Design the link between a robot's nodding joint and its tablet holder. Origin on the tilt axis, mid-neck: x to the robot's left, y up, z toward the screen.

The servo horn's face is at x 22.5, with four M3 threads on a 14 mm circle, at top, bottom, front and back. On the right, a pivot with a 16 mm pilot seats against a face at x -25.5, held by two M2 screws at y ±10.5. A 5 mm stop bar crosses at z 18. It is 45 mm long between its seats, goes in from the right, has an 8 mm head there and takes an M3 screw on the left.

The holder's back is at z 37, centred at y 60, with VESA 75 and M4 threads. The neck between is 43.6 mm wide with a 24 mm radius. Below, it is a 60 mm column whose front stands at z 25. Its shoulders, under the cheeks on either side of the neck, keep 14 mm from the axis and slope down to the front at 28 degrees. The head swings 28 degrees each way. The worst push is 15 N at y 135. It is in plain view and wiped daily. 150 a year.

Two cheeks and a plate from one sheet keep horn, pivot and screen in line without a joint, so I laser-cut 3 mm aluminium and bend it to a U. It is anodised black, since it shows and gets wiped.

The inner faces are 45 mm apart, which leaves 0.7 mm beside the neck. The web's front face lies at z 37, and an 88 mm square above it backs the whole VESA pattern. The narrowest place is the 39 mm neck between the bends. 15 N acting 119 mm above it gives 1,785 N mm, or about 31 MPa.

When the head nods fully, the web's lower edge would swing back to 24 mm from the axis, into the column. A curved relief 6 mm deep in that edge leaves over 1 mm there.

The right cheek's bore is reamed for the pivot, and its M2 holes are tapped in the sheet. The stop bar's holes are 8 mm on the right and 3.4 on the left, so it enters from one side.

The model, in CadQuery:

```python
"""Tilt bracket. About the tilt axis, with z toward the screen and y up."""

import cadquery as cq

SIDES = 1, -1  # the robot's left and right, along x
CLEAR = {2: 2.4, 3: 3.4, 4: 4.5, 5: 5.5, 8: 8.4}
PLATE_T = 3
TILT_Y, TILT_Z, HEAD_Z = -14, 973, 1033  # these and HOLDER_Y are in the robot's own axes: z up, front -y
HOLDER_Y = -51
SERVO = (45, 25, 35)
HORN_H = 4
HORN_RING = 14
HORN_HOLES = [(s * HORN_RING / 2, 0) for s in SIDES] + [(0, s * HORN_RING / 2) for s in SIDES]
YOKE_X = -19.5
CHEEK_X = YOKE_X + PLATE_T + SERVO[2] + HORN_H  # inside of the tilt bracket
CHEEK_R = 13
VESA = 75
WEB_W = 88
WEB_RELIEF = 40, 6  # diameter, depth
PIVOT_PILOT = 16
PIVOT_RING = 21
TILT_BAR_RADIUS = 18
TILT_BAR_HEAD = (8, 17)


def drills(x, places, d):
    """What holes take away: through the cheek at x, on both sides of it, at places in (y, z)."""
    return cq.Workplane("YZ", origin=(x, 0, 0)).pushPoints(places).circle(d / 2).extrude(6, both=True)


def block(w, depth, top, r):
    """A block from the cheeks' ends up to top, its upper edges along y rounded."""
    return (
        cq.Workplane("XY", origin=(0, 0, -CHEEK_R))
        .box(w, depth, top + CHEEK_R, centered=(True, True, False))
        .edges("|Y and >Z")
        .fillet(r)
    )


t, web, centre = PLATE_T, TILT_Y - HOLDER_Y, HEAD_Z - TILT_Z
cheek = CHEEK_X + t / 2
web_low = centre - WEB_W / 2

# sheet bent at an inner radius of its thickness
bracket = (
    block(2 * (CHEEK_X + t), 2 * CHEEK_R, web, 2 * t)
    .cut(block(2 * CHEEK_X, 4 * CHEEK_R, web - t, t))
    .edges("|X and <Z")
    .fillet(CHEEK_R - 0.5)
)

neck = cq.Workplane("XY", origin=(0, (CHEEK_R + web_low) / 2, web - t)).rect(2 * (CHEEK_X - t), web_low - CHEEK_R).extrude(t)
plate = (
    cq.Workplane("XY", origin=(0, centre, web - t))
    .rect(WEB_W, WEB_W)
    .extrude(t)
    .edges("|Z")
    .fillet(6)
    .union(neck)
    .edges("|Z")
    .edges(cq.selectors.BoxSelector((-CHEEK_X, web_low - 0.5, 0), (CHEEK_X, web_low + 0.5, web + 1)))
    .fillet(1)
)
vesa_holes = (
    cq.Workplane("XY", origin=(0, centre, web - t))
    .rarray(VESA, VESA, 2, 2)
    .circle(CLEAR[4] / 2)
    .extrude(t)
)
bracket = bracket.union(plate.cut(vesa_holes))

bracket = bracket.cut(drills(cheek, HORN_HOLES, CLEAR[3]))
bracket = bracket.cut(drills(-cheek, [(0, 0)], PIVOT_PILOT))
bracket = bracket.cut(drills(-cheek, [(s * PIVOT_RING / 2, 0) for s in SIDES], 2))
for s, d in zip(SIDES, (CLEAR[3], TILT_BAR_HEAD[0])):
    bracket = bracket.cut(drills(s * cheek, [(0, TILT_BAR_RADIUS)], d))

relief = (
    cq.Workplane("XY", origin=(0, WEB_RELIEF[1] - CHEEK_R - WEB_RELIEF[0] / 2, web))
    .circle(WEB_RELIEF[0] / 2)
    .extrude(6, both=True)
)
bracket = bracket.cut(relief)  # clears the neck when the head nods

result = bracket
```
